Where a robot hand's thumb joins the palm, a gear drive would lie open. We need a cover that turns with the thumb and slides into the palm's wall.

Datum: the swing axis is x; y points out of the hand. The cover sits on the thumb carrier's flat at y = 5.5, at x = -4.6. That flat has a through hole for an M2 screw at z = -9, its head on the far side, and a 2.2 mm blind hole, 2.8 deep, at z = -4.8.

The palm's opening is round about the axis: radius 18.4 at the rear, 18.8 in the middle, 16.8 at the front, from x = -16.6 to 20.6. Inside, bearing bosses reach a radius of 7.6 at both ends. Over the full swing, fixed parts leave the cover 58.5° below y and 58.5° above it; the metal stops lie 2° past either end.

It carries no load but a brush with an object. Painted indoor part, 200 a year.

A cover that swings in a close round opening has to be round about the same axis. I make it a slice of a barrel, 0.6 mm inside the opening all over, with a wall of 1.2 mm. The slice runs from 55° below y to 55° above, just short of the fixed parts at either end of the swing. On the metal stops only 56.5° is left, and a lower edge at 57° would run 0.1 mm into the drive's housing there; at 55° both edges clear the fixed parts by about 0.3 mm. Its end walls are cut away to a radius of 8, which clears the bearing bosses.

A two-part mould that opens along y would release the slice, and the foot too, since it runs into the wall, but at 200 a year a mould would be slow to pay for itself. The cover is printed in PA12 powder.

The foot stands on the carrier's flat and has to grow into the wall. Cut off flat at y = 13.5, it would meet the wall only over the last 2 mm of its 8.8 mm length. That joint would have a section modulus of about 3.3 mm³, and a push of 10 N on the cover's upper edge acts on it with a lever of 17 mm: 170 / 3.3 = 52 MPa, about what breaks PA12. So the foot runs on into the wall over its whole length and ends inside it. The joint then has a section modulus of about 40 mm³, and the same push gives 170 / 40 = 4 MPa in it. A 3 mm hole, 5.5 deep, takes a melted-in M2 insert, since a thread in the nylon would wear. One screw alone would let the cover turn, so a 2 mm peg, 2.5 long, enters the second hole.

CAD program (CadQuery, mm):

```python
"""Root cover."""

import math
import cadquery as cq

HUB = (-8, -1.2)
HUB_R = 5.5
COVER_SCREW_Z = -9
HUB_MIDDLE = sum(HUB) / 2
ROOT_COVER = [(-16, 8), (-11.5, 17.8, 9), (4, 18.2, 60), (20, 16.2, 6), (20, 8)]  # along the swing axis, radius
ROOT_COVER_WALL = 1.2
COVER_PEG_Z = -4.8
ROOT_COVER_FROM, ROOT_COVER_TO = -55, 55  # degrees from the carrier's y; the metal stops leave 56.5


def lobe(u, v, r, v2, r2):
    """The outline round two circles, the second one above the first."""
    s = (r - r2) / (v2 - v)
    c = math.sqrt(1 - s**2)
    return (
        cq.Workplane("XZ", origin=(0, HUB_R, 0))
        .moveTo(u + r * c, v + r * s)
        .lineTo(u + r2 * c, v2 + r2 * s)
        .threePointArc((u, v2 + r2), (u - r2 * c, v2 + r2 * s))
        .lineTo(u - r * c, v + r * s)
        .threePointArc((u, v - r), (u + r * c, v + r * s))
        .close()
    )


def root_barrel(inset=0):
    """The body of revolution that the root cover is cut from."""
    (rear, rear_r), shoulder, crown, nose, (front, _) = ROOT_COVER
    rounded = [
        (shoulder[0] + inset, shoulder[1] - inset, shoulder[2] - inset),
        (crown[0], crown[1] - inset, crown[2] - inset),
        (nose[0] - inset, nose[1] - inset, nose[2] - inset),
    ]
    start = (rear + inset, 0)
    profile = cq.Sketch().polygon(
        [start, (rear + inset, rear_r), *((x, y) for x, y, _ in rounded), (front - inset, 0), start]
    )
    for x, y, r in rounded:
        profile = profile.vertices(cq.selectors.NearestToPointSelector((x, y, 0))).fillet(r).reset()
    return cq.Workplane("XY").placeSketch(profile).revolve(360, (0, 0, 0), (1, 0, 0))


edge = [
    (40 * math.cos(math.radians(a)), 40 * math.sin(math.radians(a)))
    for a in (ROOT_COVER_FROM, 0, ROOT_COVER_TO)
]
sector = cq.Workplane("YZ", origin=(-30, 0, 0)).polyline([(0, 0), *edge]).close().extrude(60)
bore = cq.Workplane("YZ", origin=(-30, 0, 0)).circle(ROOT_COVER[0][1]).extrude(60)

# it ends in the middle of the wall, and so joins it over its whole length
foot = (
    lobe(HUB_MIDDLE, COVER_SCREW_Z, 3, COVER_PEG_Z, 1.6)
    .extrude(-(18 - HUB_R))
    .intersect(root_barrel(ROOT_COVER_WALL / 2))
)

# keeps it from turning on its screw
peg = (
    cq.Workplane("XZ", origin=(0, HUB_R - 2.5, 0))
    .center(HUB_MIDDLE, COVER_PEG_Z)
    .circle(1)
    .extrude(-2.5)
)
screw_hole = (
    cq.Workplane("XZ", origin=(0, HUB_R, 0))
    .center(HUB_MIDDLE, COVER_SCREW_Z)
    .circle(1.5)
    .extrude(-5.5)
)

result = (
    root_barrel()
    .cut(root_barrel(ROOT_COVER_WALL))
    .intersect(sector)
    .cut(bore)
    .union(foot)
    .union(peg)
    .cut(screw_hole)
)
```
